This piece brings one supply line into a dairy valve manifold. From the valve body's weld port, 104 x 2 and taken as zero, it runs straight out through a pipe clip centred at 184 mm, passes the frame's front face at 214 mm and ends at least 35 mm beyond it, where the site fitter welds on a 104 x 2 pipe. Inside are milk, beer or juice at 6 bar and 95 C, cleaning liquids, and steam at 130 C; the bore must be 0.8 µm Ra or better, without steps. The yearly need is 160.

Both ends meet 104 x 2, so I keep that section all the way: any change of bore would make a step that holds product. Pressure asks for little, as 0.6 MPa x 51 / 2 gives 15 MPa in the wall.

The length is 259 mm. That puts the end 45 mm in front of the frame's face, so the site weld can be reached all round. Both ends are square for a butt weld, and the outside stays plain so that the clip can grip it.

The material is 316L, for the cleaning liquids. I cut a strip by laser, roll it, weld the seam and hone the bore, which takes the seam down flush; polishing then brings the surface to the asked roughness.

CAD program (FreeCAD, mm):

```python
"""Front tube."""

import FreeCAD as App
import Part
from FreeCAD import Vector

PITCH_Y = 250
FIRST_ROW = -665
ROWS = [FIRST_ROW + PITCH_Y * j for j in range(5)]
LINE_D = 104
LINE_WALL = 2
FRONT_END = -990
UPPER_PORT = 66

d = LINE_D
length = ROWS[0] - UPPER_PORT - FRONT_END
wall = LINE_WALL

tube = Part.makeCylinder(d / 2, length).cut(Part.makeCylinder(d / 2 - wall, length))

result = tube
Part.show(result)
```
